In a robot's wrist, this piece joins the output of the bend reducer to the tilting housing that holds the tool. Zero is the bend axis, with x toward the tool and z square to both. Depths count from the housing's joint face, outward.

- Reducer output: 170 mm across, face at 4 mm depth, with twelve M10 threads on a 140 mm circle, the first 15 degrees from x, and a 6 mm clocking pin on the same circle at x = 70, z = 0, standing 8 mm out.
- Housing: six M10 threads at x = 143, z = ±62; x = 165, z = ±62 and ±24. Two 12 mm dowels at x = 143, z = ±42. Its front face is at x = 180.
- Wrist body: a zero mark on its top, at x = 0.

The peak torque is 2,500 N m, and a 165 kg load hangs 240 mm from the axis. Old grease must be let out on the axis. Weight here costs payload. We make 1,500 wrists a year.

Weight matters this far out, so the plate is aluminium A356, sand-cast to its rounded outline, heat-treated to T6 and milled on its joint face.

It is 27 mm thick. A recess 170 mm across and 4 mm deep centres it on the reducer. Counterbores 13 mm deep sink every screw head and the washer under it, and leave 10 mm under the reducer's washers and 14 mm under the housing's. The reducer joint holds by friction: 12 × 35 kN × 0.15 × 0.07 m = 4.4 kN m, against 2.5. The clocking pin therefore gets a loose 6.5 mm hole.

That grip is too much for heads on bare aluminium. 35 kN on the ring between an 11 mm hole and a 16 mm head is 330 MPa, twice the yield of sand-cast A356 even when it is heat-treated to T6, so the heads would sink in and the joint lose its grip. Every screw therefore has a hardened washer 20 mm across and 2 mm thick, in a counterbore 21 mm wide. That brings the pressure down to 160 MPa, which is just under the yield, and only in T6. Housing screws that stand 22 mm apart share one pocket, since their counterbores would leave a wall of only 1 mm.

One dowel has a reamed hole and the other a short slot that points at it, so the 84 mm spacing can scatter without jamming. The outline is 236 mm high round the reducer and narrows to 180 mm at the tool end. An M10 × 1 port on the axis lets the grease out.

The part in CadQuery (millimetres):

```python
"""Leg plate, cast in A356 and heat-treated to T6. The bend axis is y. The housing's joint face lies at y = -136, and depths run from there toward -y."""

import cadquery as cq

DRAFT = 1.5
STOCK = 3
LEAD_IN = 0.8
SLIP = 0.04
CLEARANCE = 11  # for M10
DOWEL, CLOCKING_PIN = (12, 24), (6, 16)  # ISO 2338
DOWEL_SLOT, CLOCKING_PLAY = (DOWEL[0] + SLIP, DOWEL[0] + 1), 0.5  # the slot's width and length

CARRIER_D = 170
CARRIER_SCREW_D = 140
CARRIER_PIN = (70, 0)
GREASE_PORT_D = 10

J5_FACE = -140
HAND_SIDE = -136
HAND_FRONT = 180
SINGLE = [(165, 24), (165, -24)]
PAIRED = [(143, 62), (165, 62), (143, -62), (165, -62)]  # the washers of a pair share a pocket
GRIP, SUNK = 16, 11
WASHER = (20, 2)  # diameter and thickness; hardened, it spreads the head's load on the aluminium
WASHER_SEAT = (WASHER[0] + 1, SUNK + WASHER[1])  # the counterbore's diameter and depth
DOWEL_HOLE, DOWEL_SLOT_CENTRE = (143, -42), (143, 42)
J5_OUTLET = HAND_SIDE - GRIP - SUNK

# Both planes have x along x and y along z, and look toward -y.
inner = cq.Workplane("XZ", origin=(0, HAND_SIDE, 0))
outlet = cq.Workplane("XZ", origin=(0, J5_OUTLET, 0))


def leg_plate_casting():
    """The outline drawn out from the parting plane with draft, its far edges rounded."""
    outline = (
        cq.Sketch()
        .polygon([(-118, -118), (40, -118), (HAND_FRONT, -90), (HAND_FRONT, 90), (40, 118), (-118, 118), (-118, -118)])
        .vertices(">X")
        .fillet(10)
        .reset()
        .vertices("<X")
        .fillet(114)
        .reset()
        .vertices(cq.selectors.BoxSelector((39, -119, -1), (41, 119, 1)))
        .fillet(150)
        .reset()
    )
    return (
        cq.Workplane("XZ", origin=(0, HAND_SIDE + STOCK, 0))
        .placeSketch(outline)
        .extrude(GRIP + SUNK + STOCK, taper=DRAFT)
        .faces("<Y")
        .edges()
        .fillet(6)
    )


blank = leg_plate_casting()

# inner face
inner_face = cq.Workplane("XZ", origin=(31, HAND_SIDE, 0)).rect(320, 260).extrude(-(STOCK + 1))
piece = blank.cut(inner_face)

# carrier seat, with a lead-in
carrier_seat = (
    cq.Workplane("XY")
    .polyline(
        [
            (0, J5_FACE),
            (CARRIER_D / 2, J5_FACE),
            (CARRIER_D / 2, HAND_SIDE - LEAD_IN),
            (CARRIER_D / 2 + LEAD_IN, HAND_SIDE),
            (0, HAND_SIDE),
        ]
    )
    .close()
    .revolve(360, (0, 0, 0), (0, 1, 0))
)
piece = piece.cut(carrier_seat)

# clocking pin. The pilot centres the reducer and the screws' grip carries the torque, so the pin has play; the axis is set at its zero marks.
piece = (
    piece.copyWorkplane(inner)
    .pushPoints([CARRIER_PIN])
    .circle((CLOCKING_PIN[0] + CLOCKING_PLAY) / 2)
    .cutBlind(HAND_SIDE - J5_FACE + CLOCKING_PIN[1] / 2 + 1)
)

# The dowel hole locates the plate; the slot points at the hole, and only keeps the plate from turning.
dowel_depth = DOWEL[1] / 2 + 1
piece = (
    piece.copyWorkplane(inner)
    .pushPoints([DOWEL_HOLE])
    .circle(DOWEL[0] / 2)
    .cutBlind(dowel_depth + 1.5)
    .copyWorkplane(inner)
    .pushPoints([DOWEL_HOLE])
    .circle((DOWEL[0] - 0.3) / 2)
    .cutBlind(dowel_depth + 2)
    .copyWorkplane(inner)
    .pushPoints([DOWEL_SLOT_CENTRE])
    .slot2D(DOWEL_SLOT[1], DOWEL_SLOT[0], 90)
    .cutBlind(dowel_depth)
)

# carrier screws, single and paired housing screws
piece = (
    piece.copyWorkplane(outlet)
    .polarArray(CARRIER_SCREW_D / 2, 15, 360, 12)
    .cboreHole(CLEARANCE, *WASHER_SEAT)
    .copyWorkplane(outlet)
    .pushPoints(SINGLE)
    .cboreHole(CLEARANCE, *WASHER_SEAT)
    .copyWorkplane(outlet)
    .pushPoints(PAIRED)
    .hole(CLEARANCE)
)

# washer pockets
piece = (
    piece.copyWorkplane(outlet)
    .pushPoints([((143 + 165) / 2, z) for z in (62, -62)])
    .slot2D(165 - 143 + WASHER_SEAT[0], WASHER_SEAT[0])
    .cutBlind(-WASHER_SEAT[1])
)

# grease port, for a grease nipple or a screw plug
piece = piece.copyWorkplane(outlet).pushPoints([(0, 0)]).hole(GREASE_PORT_D)

# zero mark: one of two dimples, on either side of a joint, that stand in line when the axis is at zero
zero_mark = cq.Workplane("XY", origin=(0, -148, 117.5 - 2)).circle(3 / 2).extrude(2 + 0.5)
piece = piece.cut(zero_mark)

result = piece
```
